Design the front leg of a 110 g toy aircraft that rolls on three wheels. The datum is the floor under the front axle, x aft. The wheel is 12 mm across and 4.2 mm wide at its hub, and turns on a 1.5 x 8 mm pin knurled at one end. Above, the foam's flat underside lies at z = 38.5, with two 3.8 mm screw bosses ending there at (1, ±8.8). Behind, a plastic boom 5.2 mm wide starts at x = 13, with its back at z = 36.5, a screw pilot at x = 17.7, and a slot 2.2 mm wide in its front end. That end reaches down to z = 26, and the slot stops at x = 14.9 at the top and 14.6 at the bottom. All screws are 1.7 x 6 mm. The wheel may be struck with 20 N, upward or rearward; the boom should take the rearward push, and share the upward one with the foam. Build rate: 60,000 a year.

A rearward push has to pass into the boom, so the leg grips it twice. A 2 mm flange lies on the boom's back and is screwed there. Below it, a web 1.8 mm thick stands in the slot in the boom's end and bears on it when the wheel is pushed back. Two more screws go up into the bosses; a collar 0.6 mm high round each one fits over the boss and bites into the foam.

The material is ABS, moulded with two slides: one for the window in the web and the axle seat, one for an oval port in front. The column is hollow with 1.3 mm walls, open at the top, and widens upward with the bending moment.

The fork leaves 1.2 mm over the wheel. Just under its crown, 20 N rearward gives 20 × 7 = 140 N mm on two prongs, under 10 MPa. The axle seats are 1.48 mm, a press fit on the pin.

CAD program (CadQuery, mm):

```python
"""Nose leg."""

import math
import cadquery as cq

CUP_BORE = 3.6
NOSE_SEAT = 38.5
NOSE_SCREW = (-102, 8.8)
CLEAR_D = 2
DRAFT = 1
BOOM_SCREW = -85.3
WHEEL_D = 12
AXLE_L = 8
AXLE_SEAT = 1.48
FORK_GAP, FORK_R, FORK_TOP = 4.8, 2.4, 13.2
NOSE_AXLE = -103
COLUMN = [(NOSE_SEAT, -11.5, 6.5, 5.5), (27, -10.5, 6.2, 5.2), (FORK_TOP, -4, 5.4, 4.15)]  # height, front, back, half width
COLUMN_T, FLANGE_T, EAR_T = 1.3, 2, 1.2
FLANGE = [(-4, 4.5, 0), (-1.5, 12.2, 2.5), (12.5, 11, 3), (12.5, 2.6, 1), (20.2, 2.4, 2)]  # from the axle; its tail is screwed to the boom
COLLAR = (6.2, 4.2, 0.6)  # round each screw, pressed into the foam: outside, inside, height
LOOP, LOOP_WINDOW, LOOP_T = [(3.5, NOSE_SEAT), (15, NOSE_SEAT), (14.2, 11), (3.5, FORK_TOP + 1)], (10, 23, 5.8, 13), 1.8  # the web over the window, on which the boom bears
LEG_GROOVES, LEG_PORT = (-5.5, -3.5), (30, 2.8, 4)


def tan(degrees):
    return math.tan(math.radians(degrees))


def both(points):
    """Points of the right side, and their twins on the left."""
    return [*points, *((x, -y, *rest) for x, y, *rest in reversed(points) if y)]


def rounded(corners, z):
    """A polygon with round corners at a height; a corner's third number is its radius."""
    points = [cq.Vector(x, y, z) for x, y, _ in corners]
    face = cq.Face.makeFromWires(cq.Wire.makePolygon(points, close=True))
    for point, (_, _, radius) in zip(points, corners):
        if radius:
            corner = min(face.Vertices(), key=lambda v: (v.Center() - point).Length)
            face = face.fillet2D(radius, [corner])
    return face.outerWire()


def block(x, y, length, width, start, end, taper=0):
    """A drafted box that has its length and width at the height start."""
    height = abs(end - start)
    shrink = 2 * height * tan(taper)
    sizes = [(length, width), (length - shrink, width - shrink)]
    (l0, w0), (l1, w1) = sizes if end > start else sizes[::-1]
    return cq.Workplane("XZ", origin=(x, y, min(start, end))).wedge(
        l0, height, w0,
        (l0 - l1) / 2, (w0 - w1) / 2, (l0 + l1) / 2, (w0 + w1) / 2,
        centered=(True, False, True),
    )


def fork_side(corners):
    """A fork seen from the side: from these corners down to the round end at the axle."""
    x = FORK_R * math.cos(math.radians(10))
    z = WHEEL_D / 2 - FORK_R * math.sin(math.radians(10))
    outline = cq.Workplane("XZ").moveTo(-x, z).threePointArc((0, WHEEL_D / 2 - FORK_R), (x, z))
    for corner in corners:
        outline = outline.lineTo(*corner)
    return outline.close()


def fork_slot(top):
    return block(0, 0, 40, FORK_GAP, top, 0, -DRAFT / 2)


def axle_hole(half=AXLE_L):
    """The press seat of a knurled 1.5 mm axle pin."""
    return cq.Workplane("XZ", origin=(0, 0, WHEEL_D / 2)).circle(AXLE_SEAT / 2).extrude(half, both=True)


def column(wall=0):
    """The nose leg's column, or with a wall the room inside it."""
    sections = []
    for k, (z, front, back, half) in enumerate(COLUMN):
        front, back, half = front + wall * (1.2 if k else 1), back - wall, half - wall
        corners = both([(front, half, half * 0.9), (back, half, half * 0.35)])
        sections.append(rounded(corners, z + wall * (k == len(COLUMN) - 1)))
    return cq.Workplane(obj=cq.Solid.makeLoft(sections, True))


def loop_window(half=LOOP_T):
    x, z, length, height = LOOP_WINDOW
    return cq.Workplane("XY", origin=(x, 0, z)).box(length, 2 * half, height).edges("|Y").fillet(0.8)


def leg_port(out=2):
    """The oval port in the front of the nose leg."""
    z, width, height = LEG_PORT
    return (
        cq.Workplane("YZ", origin=(COLUMN[1][1] + 3, 0, z))
        .slot2D(height, width, 90)
        .extrude(-3 - out)
    )


ears = [(x - NOSE_AXLE, y) for x, y in both([NOSE_SCREW])]

fork = (
    fork_side([(3.6, FORK_TOP + 2), (-3, FORK_TOP + 2)])
    .extrude(AXLE_L, both=True)
    .intersect(block(0, 0, 20, AXLE_L + 0.1, FORK_TOP + 2, 0, DRAFT / 2))
)
loop = (
    cq.Workplane("XZ")
    .polyline(LOOP)
    .close()
    .extrude(LOOP_T, both=True)
    .intersect(block(0, 0, 50, LOOP_T + 0.2, NOSE_SEAT, 0, DRAFT / 2))
)
flange = (
    cq.Workplane("XY", origin=(0, 0, NOSE_SEAT - FLANGE_T))
    .newObject([rounded(both(FLANGE), NOSE_SEAT - FLANGE_T)])
    .toPending()
    .extrude(FLANGE_T)
)
collars = (
    cq.Workplane("XY", origin=(0, 0, NOSE_SEAT))
    .pushPoints(ears)
    .circle(COLLAR[0] / 2)
    .circle(COLLAR[1] / 2)
    .extrude(COLLAR[2])
)
under_flange = cq.Workplane("XY", origin=(0, 0, NOSE_SEAT - FLANGE_T))
cups = under_flange.pushPoints(ears).circle(CUP_BORE / 2).extrude(FLANGE_T - EAR_T)
screws = (
    cq.Workplane("XY", origin=(0, 0, NOSE_SEAT - FLANGE_T))
    .pushPoints([*ears, (BOOM_SCREW - NOSE_AXLE, 0)])
    .circle(CLEAR_D / 2)
    .extrude(FLANGE_T)
)

leg = (
    column()
    .union(fork)
    .cut(fork_slot(FORK_TOP))
    .union(loop)
    .cut(loop_window())
    .union(flange)
    .cut(column(COLUMN_T))
    .union(collars)
    .cut(cups)
)
for x in LEG_GROOVES:
    for side in (1, -1):
        leg = leg.cut(block(x, side * (COLUMN[0][3] + 0.65), 0.9, 2, NOSE_SEAT - FLANGE_T, 20, -DRAFT))
leg = leg.cut(leg_port()).cut(axle_hole()).cut(screws)

result = leg
```
